Two battery terminals sit 50.5 mm apart on a 2 mm steel front sheet, and something behind the sheet must take their screws: four M4 round each terminal, on a 23.5 mm square, reaching 4.1 mm past the sheet's back. Customers tighten cable lugs on these terminals to 10 N·m. A 23 mm insulating collar round each terminal passes through and ends 8 mm behind the sheet; a live bar follows at 12 mm. The edge of a frame lies 19 mm above the terminals' centres. Each battery box has two pairs, so 4,000 are needed a year.

Clinch nuts in the sheet would be the usual answer, but their 5.4 mm holes would end 1.9 mm from the terminal's opening, too near an edge to press them. Eight loose nuts would be awkward to hold behind the sheet. One tapped plate for both terminals replaces them.

It is 4 mm thick, so the screws use all the thread they reach and end almost flush, which keeps 8 mm of air to the live bar. A lug's 10 N·m puts 10,000 / (4 × 16.6) = 150 N sideways on each screw, little for M4 in S355. The plate measures 89.5 × 35, which stays 1.5 mm under the frame's edge and leaves 5.75 mm from the screws' centres to the long sides. Two 24 mm holes pass the collars. It is laser cut, tapped, tumbled and zinc plated, as paint would clog the threads.

The part in OpenSCAD (millimetres):

```openscad
// Nut plate. Behind the panel, it takes the eight flange screws of a pair of terminals.

$fn = 96;

HEAVY_T = 4;
TERMINAL_X = [102, 152.5];
PAIR_PITCH = TERMINAL_X[1] - TERMINAL_X[0];
TERMINAL_W = 39;
TERMINAL_HOLES = 23.5;
NUT_PLATE_HOLES = [
    for (x = [-1, 1] * PAIR_PITCH / 2, i = [-1, 1], k = [-1, 1])
        [x + i * TERMINAL_HOLES / 2, k * TERMINAL_HOLES / 2]
];
BOSS_D = 23;
CUT_R = 3;
eps = 0.01;

module cut_sheet(length, width, t) {
    linear_extrude(t)
        offset(r = CUT_R)
            square([length - 2 * CUT_R, width - 2 * CUT_R], center = true);
}

module hole(r) {
    translate([0, 0, -eps])
        cylinder(r = r, h = HEAVY_T + 2 * eps);
}

difference() {
    cut_sheet(PAIR_PITCH + TERMINAL_W, TERMINAL_HOLES + 11.5, HEAVY_T);
    for (side = [-1, 1])
        translate([side * PAIR_PITCH / 2, 0, 0])
            hole((BOSS_D + 1) / 2);
    for (p = NUT_PLATE_HOLES)
        translate(p)
            hole(2);
}
```
